Inside a robot's drive unit, this part is the wall between a strain wave reducer and a frameless motor, and it keeps both in line with a shaft that turns at 3,700 rpm. Measured along the axis from the reducer ring's end face, the ring (70 outside, 7.5 long) lies behind zero, the wave generator turns within 50 diameter up to 6, a 10 x 19 x 5 ball bearing sits from 8.5 to 13.5, and the motor housing, with a bore of 50.05, seats at 11.5. Twelve M3 screws on a 62 circle run through the whole stack, the unit may be 75 across, and 40 are needed a year.

Everything here shares one axis, so the part is turned from 6061 and drilled in a jig.

It centres on both neighbours. A skirt of 70.03 bore fits round the reducer ring over 3 mm, and a spigot of 50, 2 mm long, enters the motor housing. The bearing seat of 19 opens at that spigot's end, so the shaft is centred on the motor as well as on the reducer.

A recess of 54 clears the wave generator and ends 1 mm behind it. The wall left between recess and motor face is 4.5 thick. A lip of 17 bore stops the bearing's outer ring and leaves its inner ring free.

Twelve 3.4 holes let the long screws clamp the wall in the stack, so it needs no threads. The outside is 73.

CAD program (CadQuery, mm):

```python
"""Bearing plate. Wall between reducer and motor; it centres on both. The reducer ring's end face lies at z = 51.5, and the motor toward +z."""

import cadquery as cq

SPLINE_END = 51.5
WAVE_END = 57.5
MOTOR_X = 63
UNIT_D = 73
SPLINE_D = 70
STATOR_D = 50
ROTOR_BEARINGS = (60, 89)
THREADS = {3: (0.5, 2.5, 3.4)}

start = SPLINE_END - 3
top = MOTOR_X + 2
web = WAVE_END + 1
spline_r = (SPLINE_D + 0.03) / 2
edge = 0.5

# Half the section, with lead-in chamfers on the outer corners
section = [
    (UNIT_D / 2 - edge, start),
    (UNIT_D / 2, start + edge),
    (UNIT_D / 2, MOTOR_X - edge),
    (UNIT_D / 2 - edge, MOTOR_X),
    (STATOR_D / 2, MOTOR_X),
    (STATOR_D / 2, top - edge),
    (STATOR_D / 2 - edge, top),
    (19 / 2 + edge, top),
    (19 / 2, top - edge),
    (19 / 2, ROTOR_BEARINGS[0]),
    (17 / 2, ROTOR_BEARINGS[0]),
    (17 / 2, web + edge),
    (17 / 2 + edge, web),
    (54 / 2, web),
    (54 / 2, SPLINE_END + edge),
    (54 / 2 + edge, SPLINE_END),
    (spline_r, SPLINE_END),
    (spline_r, start + edge),
    (spline_r + edge, start),
]

plate = cq.Workplane("XZ").polyline(section).close().revolve(360, (0, 0, 0), (0, 1, 0))

spline_screws = (
    cq.Workplane("XY", origin=(0, 0, SPLINE_END))
    .polarArray(62 / 2, 0, 360, 12)
    .circle(THREADS[3][2] / 2)
    .extrude(MOTOR_X - SPLINE_END)
)

result = plate.cut(spline_screws)
```
